- Covers the place where a robot's cable sleeve enters its elbow, and the plugs that part there.
- Datum: elbow axis; x forward, z up, on the elbow's flat side face.
- Opening in the face: x 184 to 246, z 148 to 248.
- M5 threads at (258, 160), (258, 256) and (158, 256).
- Sleeve: 48 mm thick, its middle 30 mm off the face. It comes from behind and below, rising at 40°, through about (136, 140).
- Plugs and wires inside stand up to 50 mm off the face, round (212, 240).
- The sleeve moves with every stroke of the elbow and must meet no sharp edge.
- Spatter and knocks from workpieces. Taken off to reach the plugs.
- 1,500 a year.

A knock would dent sheet, and the sleeve needs a shaped hood. At this volume a die pays, so the cover is gravity cast in A356 with walls of 4.5 to 5 mm, faced on its joint and painted.

The body is a box of 140 x 136, 60 deep, which leaves 55 inside for plugs 50 high. A hood 74 wide leaves its lower rear corner at 40°, in line with the sleeve, and ends in an open mouth. It is 68 deep: its roof lies 63 off the face, while the sleeve reaches 54, so there is 9 mm over it for its movement, and about 7 mm on each side. On a square edge the moving sleeve could chafe, so the inner edge of the mouth's rim has a radius of 2 mm. The die parts along this radius, so it is dressed smooth before painting.

The hood takes up one corner, so three screws hold the cover. They stand in columns that join the corner walls, with their heads on seats 20 mm below the top, away from spatter. Beside the heads the seats leave only 1.7 mm of the columns, but the screws' clamping force passes below that. The walls have 2 to 3° of draft and the columns 1°, all toward the joint, so the inside needs no core.

The part in build123d (millimetres):

```python
"""Harness cover. Y is the elbow's axis; the elbow's side face lies at y = -100, and the cover stands on it toward -Y."""

import math
from collections import namedtuple
from functools import cache
from build123d import *

CENTRE = (0, 0)
LIGHT_STOCK = 2
LEAD_IN = 0.8
CLEAR = {3: 3.4, 4: 4.5, 5: 5.5, 6: 6.6, 8: 9, 10: 11, 12: 13.5, 16: 18}


def polar(radius, angle, about=CENTRE):
    return about[0] + radius * math.cos(math.radians(angle)), about[1] + radius * math.sin(math.radians(angle))


def moved(places, to, angle=0):
    return [polar(math.hypot(*p), angle + math.degrees(math.atan2(p[1], p[0])), to) for p in places]


def oblong(u0, v0, u1, v1, r):
    return [(u0 + r, v0 + r, r), (u1 - r, v0 + r, r), (u1 - r, v1 - r, r), (u0 + r, v1 - r, r)]


def grown(outline, by):
    return [(u, v, r + by) for u, v, r in outline]


COVER_SEAT_Y, COVER_Y, HOOD_Y, HOOD_ANGLE, COVER_WALL = -100, -160, -168, 40, 4.5
HARNESS_COVER, HOOD = oblong(138, 140, 278, 276, 34), [(*polar(-63, HOOD_ANGLE, (176, 174)), 37), (176, 174, 37)]
COVER_SCREWS = [(258, 160), (258, 256), (158, 256)]
MOUTH_R = 2  # on the inner edge of the hood's mouth, where the sleeve moves; dressed smooth before painting


def spot(axis, u, v, w):
    """The point at w along the axis and (u, v) across it: (y, z) on X, (x, z) on Y, (x, y) on Z."""
    return Vector({"X": (w, u, v), "Y": (u, w, v), "Z": (u, v, w)}[axis[-1]])


def way(side):
    return spot(side, 0, 0, -1 if side[0] == "-" else 1)


def on(side, at, w):
    """The place of a piece whose own z points to that side."""
    return Plane(spot(side, *at, w), spot(side, 1, 0, 0), way(side)).location


def corners(outline):
    """Each circle's arc: start, middle, end, radius and sweep."""
    normals = [math.degrees(math.atan2(b[1] - a[1], b[0] - a[0]) - math.acos(max(-1, min(1, (a[2] - b[2]) / math.dist(a[:2], b[:2])))))
               for a, b in zip(outline, outline[1:] + outline[:1])]
    arcs = []
    for (u, v, r), before, after in zip(outline, normals[-1:] + normals, normals):
        sweep = (after - before) % 360 if r >= 0 else -((before - after) % 360)
        arcs.append((*(polar(r, before + sweep * f, (u, v)) for f in (0, 0.5, 1)), r, sweep))
    return arcs


def sketch(axis, outline, w):
    """The face of an outline, square to the axis at w."""
    if len(outline) == 1:
        return Face(Wire.make_circle(outline[0][2], Plane(on(axis, outline[0][:2], w))))
    arcs, edges = corners(outline), []
    for arc, following in zip(arcs, arcs[1:] + arcs[:1]):
        start, middle, end, onward = (spot(axis, *p, w) for p in (*arc[:3], following[0]))
        straight = (onward - end).length > 1e-3
        if arc[3]:
            edges.append(Edge.make_three_point_arc(start, middle, end if straight else onward))
        if straight:
            edges.append(Edge.make_line(end, onward))
    return Face(Wire(edges))


def pad(axis, outline, w0, w1, draft=0, edge=0, mode=Mode.ADD):
    """Extrudes an outline from w0 to w1; it narrows by the draft, and its far edge is rounded."""
    face, along = sketch(axis, outline, w0), spot(axis, 0, 0, w1 - w0)
    solid = Solid.extrude(face, along)
    if draft:
        solid = solid.draft([f for f in solid.faces() if abs(f.normal_at().dot(along.normalized())) < 0.5], Plane(face.center(), z_dir=along), draft)
    if edge:
        solid = solid.fillet(edge, max(solid.faces(), key=lambda f: f.center().dot(along)).edges())
    add(solid, mode=mode)


def hollow(axis, outline, w0, w1, draft=0, edge=0):
    pad(axis, outline, w0, w1, draft, edge, Mode.SUBTRACT)


def spun(profile, axis="Z", about=CENTRE):
    """The solid of a profile of (radius, w) turned about the axis."""
    face = Face(Wire.make_polygon([spot(axis, about[0] + r, about[1], w) for r, w in profile]))
    return Solid.revolve(face, 360, Axis(spot(axis, *about, 0), spot(axis, 0, 0, 1)))


Facing = namedtuple("Facing", "name side outline top floor")
Pocket = namedtuple("Pocket", "name side outline top floor rim", defaults=[None])  # rim: only so wide a band holds metal
Bore = namedtuple("Bore", "name side at d top floor cored fit", defaults=[0, False])  # fit: H7 with a lead-in
Holes = namedtuple("Holes", "name side places d top floor kind pitch", defaults=["drill", None])  # drill, seat, tap, ream, or dowel: reamed down to the drill's cone


def machine(features):
    """Cuts the faces, pockets, bores and holes of a list."""
    for f in features:
        if isinstance(f, (Facing, Pocket)):
            hollow(f.side, f.outline, f.top, f.floor)
            continue
        out, r = sum(way(f.side)), f.d / 2
        wall = [(r, f.top), (r, f.floor), (0, f.floor)]
        if isinstance(f, Bore) and f.fit:
            wall[:1] = [(r + LEAD_IN, f.top), (r, f.top - out * LEAD_IN)]
        if isinstance(f, Holes) and f.kind in ("tap", "ream"):
            core, run_out = (r - f.pitch / 2, 2 * f.pitch) if f.kind == "tap" else (r - 0.1, 1)
            wall[2:] = [(core, f.floor), (core, f.floor - out * run_out), (0, f.floor - out * (run_out + core * math.tan(math.radians(20))))]
        if isinstance(f, Holes) and f.kind == "dowel":
            wall[2] = (0, f.floor - out * r / math.tan(math.radians(118 / 2)))
        add([spun([(0, f.top), *wall], f.side, p) for p in (f.places if isinstance(f, Holes) else [f.at])], mode=Mode.SUBTRACT, clean=False)


@cache
def harness_cover_skin():
    with BuildPart() as skin:
        pad("Y", HARNESS_COVER, COVER_SEAT_Y + LIGHT_STOCK, COVER_Y, 3, 20)
        pad("Y", HOOD, COVER_SEAT_Y + LIGHT_STOCK, HOOD_Y, 2, 32)
        hollow("Y", [(*p, 0) for p in moved([(-60, -50), (2.5, -50), (2.5, 50), (-60, 50)], HOOD[0], HOOD_ANGLE)], HOOD_Y - 1, COVER_SEAT_Y + 4, 2)
    return skin.part


@cache
def harness_cover_room():
    with BuildPart() as room:
        pad("Y", grown(HARNESS_COVER, -COVER_WALL), COVER_SEAT_Y + 3, COVER_Y + COVER_WALL, 3, 16)
        pad("Y", [(*polar(-8, HOOD_ANGLE, HOOD[0]), 32), (*HOOD[1][:2], 32)], COVER_SEAT_Y + 3, HOOD_Y + 5, 2, 27)
        for at, bearing in zip(COVER_SCREWS, (-45, 45, 135)):
            hollow("Y", [(*at, 7), (*polar(18, bearing, at), 6)], COVER_Y, COVER_SEAT_Y + 4, 1)
    return room.part


@cache
def harness_cover_casting():
    with BuildPart() as casting:
        add(harness_cover_skin())
        add(harness_cover_room(), mode=Mode.SUBTRACT)
        along, middle = spot("Y", *polar(1, HOOD_ANGLE), 0), spot("Y", *HOOD[0][:2], COVER_SEAT_Y - 30)  # the sleeve's way, and its middle in the mouth
        mouth = min(casting.faces(), key=lambda f: f.center().dot(along))
        fillet(sorted(mouth.edges(), key=lambda e: (e.center() - middle).length)[:5], MOUTH_R)  # the inner edge: two walls, two bends and the roof
    return casting.part


HARNESS_COVER_CUTS = [Facing("Joint face", "+Y", oblong(98, 102, 282, 280, 0), COVER_SEAT_Y + 3, COVER_SEAT_Y),
                      Holes("Screw holes", "+Y", COVER_SCREWS, CLEAR[5], COVER_SEAT_Y, COVER_SEAT_Y - 41),
                      Holes("Screw seats", "-Y", COVER_SCREWS, 10, COVER_Y - 1, COVER_SEAT_Y - 40, "seat")]


@cache
def make_harness_cover():
    with BuildPart() as cover:
        add(harness_cover_casting())
        machine(HARNESS_COVER_CUTS)
    return cover.part


result = make_harness_cover()
```
